Datum: the pan axis, at the head's mid-plane; forward is where the camera looks.

- Rear housing of a tilting sewer camera head, and the link between its two pivots.
- It swings 135 degrees each way between flat arm faces 38.4 mm apart, inside a hollow that is a ball of 34 mm radius about the middle of the pan axis, rounded by 5.1 mm where it meets the arm faces.
- Two steel pivot stubs on the pan axis, 8.03 mm in diameter, enter from the sides. Each has flats 8.76 mm apart, between 17.7 and 18.8 mm from the middle. An O-ring in a groove of each stub, 14.9 to 16.4 mm from the middle, seals it in its seat. One stub is hollow, for the leads. Together they must act as one straight axle.
- A front housing closes it at a plane 11.5 mm forward. That part has four M2 threads at ±14.2 mm across and ±20.8 mm up.
- Inside: a camera module 15 x 20 mm, reaching 3.5 mm behind the datum, and its leads.
- 0.5 bar inside, sewage outside.
- 200 a year.

Two stubs pressed into separate holes would bind if the holes were out of line. I therefore ream both 8 mm seats in one pass from one side. Inside, a boss at each side makes the seat 7.2 mm long, and a slot 8.8 mm wide in each outer face takes the stub's flats.

The body is milled from 6061, 37.4 mm wide, which leaves 0.5 mm to each arm. Its height of 59 mm puts the farthest corner 32.2 mm from the centre of the hollow, inside its 34 mm. The corners at the sides come closest: they pass the hollow's rounding with 0.4 mm. Towards the rear the roof slopes away in flat facets.

The room is open at the front and 23.5 mm deep, with 8.5 mm behind the camera module for its leads. An O-ring groove runs round it in the joint face. The pressure pushes the front off with about 70 N, under 18 N for each M2 screw. The screws enter from the rear in deep counterbores, so the front stays free of heads.

The part in CadQuery (millimetres):

```python
"""Head body. The origin is the datum; x runs across, y up and z forward, so UP in this code points forward."""

import cadquery as cq

SIDES = (1, -1)
LEAD_IN = 0.3
THIN_GROOVE = (1.5, 0.8)


def mirrored(half):
    """A whole outline from its +u half."""
    return [*half, *[(-u, v) for u, v in reversed(half)]]


HEAD_X = 18.7
TRUNNION_FOOT = 10.5
TRUNNION_SEAT = 17.7
TRUNNION_D = 8
PILOT_W = 8.8  # width of the slot that takes the flats of a trunnion, or pivot stub
PILOT_H, PILOT_R = 10.4, 2.1
HEAD_SPLIT, HEAD_TOP, HEAD_SIDE, HEAD_RIDGE = 11.5, 29.5, 23.5, 6
HEAD_ROWS = [(HEAD_SPLIT, 0), (-4, 0), (-16, 6.5), (-23, 17)]  # place, and how far the roof has come down there
HEAD_ROOM = mirrored([(7, -20.6), (14.4, -12.5), (14.4, 12.5), (7, 20.6)])
HEAD_ROOM_R = 3.2
HEAD_BOSS_Y, HEAD_BOSS_TOP = 7, 8  # a boss at each side of the room seats a trunnion
HEAD_WAIST = mirrored([
    *HEAD_ROOM[:2],
    (HEAD_ROOM[1][0], -HEAD_BOSS_Y),
    (TRUNNION_FOOT, -HEAD_BOSS_Y),
    (TRUNNION_FOOT, HEAD_BOSS_Y),
    (HEAD_ROOM[2][0], HEAD_BOSS_Y),
    *HEAD_ROOM[2:4],
])
HEAD_SEAL = mirrored([(7.7, -22.2), (16, -13.1), (16, 13.1), (7.7, 22.2)])
HEAD_SEAL_R = 4.8
HEAD_FLOOR, HEAD_SCREW_SEAT = -12, 2.7
HEAD_SCREWS = [(u * 14.2, v * 20.8) for u in (1, -1) for v in (1, -1)]
SCREW_CLEAR, SCREW_HEAD = 2.4, 4.2


def head_section(z, drop):
    points = mirrored([
        (HEAD_RIDGE, drop - HEAD_TOP),
        (HEAD_X, drop - HEAD_SIDE),
        (HEAD_X, HEAD_SIDE - drop),
        (HEAD_RIDGE, HEAD_TOP - drop),
    ])
    return cq.Wire.makePolygon([cq.Vector(x, y, z) for x, y in points], close=True)


def seal_groove():
    """The strip along a closed line: an O-ring's groove."""
    width, depth = THIN_GROOVE
    corners = cq.Wire.makePolygon([cq.Vector(x, y, HEAD_SPLIT - depth) for x, y in HEAD_SEAL], close=True)
    line = corners.fillet2D(HEAD_SEAL_R, corners.Vertices())
    outer, inner = line.offset2D(width / 2)[0], line.offset2D(-width / 2)[0]
    return cq.Workplane(obj=cq.Solid.extrudeLinear(outer, [inner], cq.Vector(0, 0, depth)))


body = cq.Workplane(obj=cq.Solid.makeLoft([head_section(z, drop) for z, drop in HEAD_ROWS], True))

room = (
    cq.Workplane("XY", origin=(0, 0, HEAD_BOSS_TOP))
    .polyline(HEAD_ROOM).close()
    .extrude(HEAD_SPLIT - HEAD_BOSS_TOP)
    .edges("|Z").fillet(HEAD_ROOM_R)
)
waist = (
    cq.Workplane("XY", origin=(0, 0, HEAD_FLOOR))
    .polyline(HEAD_WAIST).close()
    .extrude(HEAD_BOSS_TOP - HEAD_FLOOR)
    .edges("|Z").filter(lambda e: abs(abs(e.Center().x) - TRUNNION_FOOT) > 0.1)
    .fillet(HEAD_ROOM_R)
)
body = body.cut(room).cut(waist).cut(seal_groove())

for s in SIDES:
    pilot_slot = (
        cq.Workplane("XY")
        .box(HEAD_X - TRUNNION_SEAT, PILOT_W, PILOT_H)
        .edges("|X").fillet(PILOT_R)
        .translate((s * (HEAD_X + TRUNNION_SEAT) / 2, 0, 0))
    )
    body = body.cut(pilot_slot)

# front screws
body = (
    body.faces("<Z").workplane(origin=(0, 0, -23))
    .pushPoints(HEAD_SCREWS)
    .cboreHole(SCREW_CLEAR, SCREW_HEAD, 23 + HEAD_SCREW_SEAT)
)

# trunnion seats, with a lead-in at each end
r = TRUNNION_D / 2
trunnion_seats = (
    cq.Workplane("XY")
    .polyline([
        (-TRUNNION_SEAT, 0),
        (-TRUNNION_SEAT, r + LEAD_IN),
        (-TRUNNION_SEAT + LEAD_IN, r),
        (TRUNNION_SEAT - LEAD_IN, r),
        (TRUNNION_SEAT, r + LEAD_IN),
        (TRUNNION_SEAT, 0),
    ])
    .close()
    .revolve(360, (0, 0, 0), (1, 0, 0))
)
result = body.cut(trunnion_seats)
```
